Two flexible bands carry a loaded litter from below, each running from a buckle on one side, under the tub, to the buckle on the other. Design one; both are alike, and we need 60 a year.

Heights are from the ground, widths from the litter's middle line. The tub's underside is at 12 and flat to ±281, then turns up round an outside radius of 77. The buckle pins, 10 in diameter, lie at ±434, height 250, between cheeks 50.6 apart. Two runners at ±258 have notches 54 wide and 2.5 deep for the band to pass.

At three times the loaded weight each end pulls about 2.3 kN. The band must not creep lengthwise along the tub when the litter is empty, and nothing on the tub may bear the patient's weight. Wet, mud and grit are normal.

The load is a straight pull that has to bend round two corners, which is work for webbing. A strap 50 wide fills the buckles' 50.6 mm gap, and at 2 mm it passes the runners' notches without being pinched.

It is cut hot, so the ends do not fray, laid round both pins and sewn back on itself. Each tail meets the strap 17 mm from the pin, which lets the loop close gently, and is sewn over 95 mm. The doubled part ends about 98 mm before the tub's corner, so the strap goes round the bend as a single layer.

One 4.9 mm hole, at 200 under the flat floor, takes a rivet into the tub. The rivet and the runners' notches keep the strap in its place, and the pull runs past from pin to pin. A second rivet at -200 would take pull. Loaded webbing stretches, and even 0.5% is 2 mm over the 400 mm between the two, while the tub's floor hardly gives; so they would bear part of the patient's weight, which the brief forbids. The tub's designer is asked to leave out the 4.9 mm hole at -200 over each strap. At the strap's hole 45 × 2 mm of webbing remains, and 2.3 kN gives about 26 MPa.

The model, in build123d:

```python
"""Belly strap. From one buckle under the tub to the other."""

import math
from build123d import *

DOWN = (Align.CENTER, Align.CENTER, Align.MAX)
RIVET_HOLE = 4.9
SHEET = 3
TUB_T = 4
TUB_FLOOR = 14
TUB_FLAT = 281
TUB_R = 75
BED_Z = TUB_FLOOR + TUB_T / 2
SLING_T = 2
SLING_W = 50
SLING_LOOP_R = 6.1
BELLY_RIVET_X = 200  # on one side only: between two rivets the loaded webbing could not stretch, and they would take pull
SLING_THROAT, SLING_LAP = 17, 95  # from a pin to where the tail meets its strap, and the length that is sewn
BUCKLE_X = 434
BUCKLE_Z = 250


def sin(degrees):
    return math.sin(math.radians(degrees))


def cos(degrees):
    return math.cos(math.radians(degrees))


def drill(places, d, depth, above=1):
    """Holes against the z axis of each place."""
    with Locations(*[place * Pos(0, 0, above) for place in places]):
        Cylinder(d / 2, depth + above, align=DOWN, mode=Mode.SUBTRACT)


def track(path, offset=0):
    """The line at an offset to the left of a path: start, heading, then lengths and (radius, degrees to the left)."""
    at, way, edges = Vector(path[0]), Vector(cos(path[1]), sin(path[1])), []
    for step in path[2]:
        left = Vector(-way.Y, way.X)
        if isinstance(step, tuple):
            centre = at + left * math.copysign(*step)
            edges.append(Edge.make_three_point_arc(*(centre + (at + left * offset - centre).rotate(Axis.Z, step[1] * f) for f in (0, 0.5, 1))))
            at, way = centre + (at - centre).rotate(Axis.Z, step[1]), way.rotate(Axis.Z, step[1])
        else:
            edges.append(Edge.make_line(at + left * offset, at + left * offset + way * step))
            at += way * step
    return edges


def strip(path, t):
    """The section of sheet or webbing whose middle follows a path."""
    a, b = track(path, t / 2), track(path, -t / 2)
    return Face(Wire([*a, *b, Edge.make_line(a[0] @ 0, b[0] @ 0), Edge.make_line(a[-1] @ 1, b[-1] @ 1)]))


def taut(stops):
    """A path drawn taut round circles (x, y, radius; negative turns right), from a point to a point."""
    legs = []
    for (x0, y0, r0), (x1, y1, r1) in zip(stops, stops[1:]):
        span = math.hypot(x1 - x0, y1 - y0)
        legs.append((math.degrees(math.atan2(y1 - y0, x1 - x0) - math.asin((r1 - r0) / span)), math.sqrt(span ** 2 - (r1 - r0) ** 2)))
    steps = [legs[0][1]]
    for (before, _), (way, length), (_, _, r) in zip(legs, legs[1:], stops[1:]):
        steps += [(abs(r), (way - before) % 360 if r > 0 else -((before - way) % 360)), length]
    return stops[0][:2], legs[0][0], steps


def sewn_tail(first, second, t, throat, length, r=6):
    """Two stops of a taut path: a loop's tail, which lies for a length on the leg from the first circle to the second."""
    span, sense = Vector(second[:2]) - Vector(first[:2]), math.copysign(1, first[2])
    way = span.normalized().rotate(Axis.Z, -math.degrees(math.asin((second[2] - first[2]) / span.length)))
    inward = Vector(-way.Y, way.X) * sense
    start = Vector(first[:2]) - inward * (abs(first[2]) - t - 0.1) + way * throat
    tip, bend = start + way * length, start + inward * r
    return [(tip.X, tip.Y, 0), (bend.X, bend.Y, -sense * r)]


def fold(plane, path, low, high, t=SHEET):
    """A folded strip, from low to high along the plane's normal."""
    extrude(plane.offset(low) * strip(path, t), high - low, dir=plane.z_dir)


ALONG_Y = Plane((0, 0, 0), x_dir=(1, 0, 0), z_dir=(0, -1, 0))  # x and z, with -y as its normal


def fold_along_y(path, y0, y1, t=SHEET):
    fold(ALONG_Y, path, -max(y0, y1), -min(y0, y1), t)


corner, pin = (TUB_FLAT, TUB_FLOOR + TUB_R, TUB_R + TUB_T / 2 + SLING_T / 2), (BUCKLE_X, BUCKLE_Z, SLING_LOOP_R)
port = [corner, pin]
starboard = [(-x, z, r) for x, z, r in port[::-1]]
tail = sewn_tail(*starboard, SLING_T, SLING_THROAT, SLING_LAP)
with BuildPart() as strap:
    fold_along_y(taut([*tail, *starboard, *port, *((-x, z, r) for x, z, r in tail[::-1])]), -SLING_W / 2, SLING_W / 2, SLING_T)
    drill([Pos(BELLY_RIVET_X, 0, BED_Z)], RIVET_HOLE, 10)

result = strap.part
```
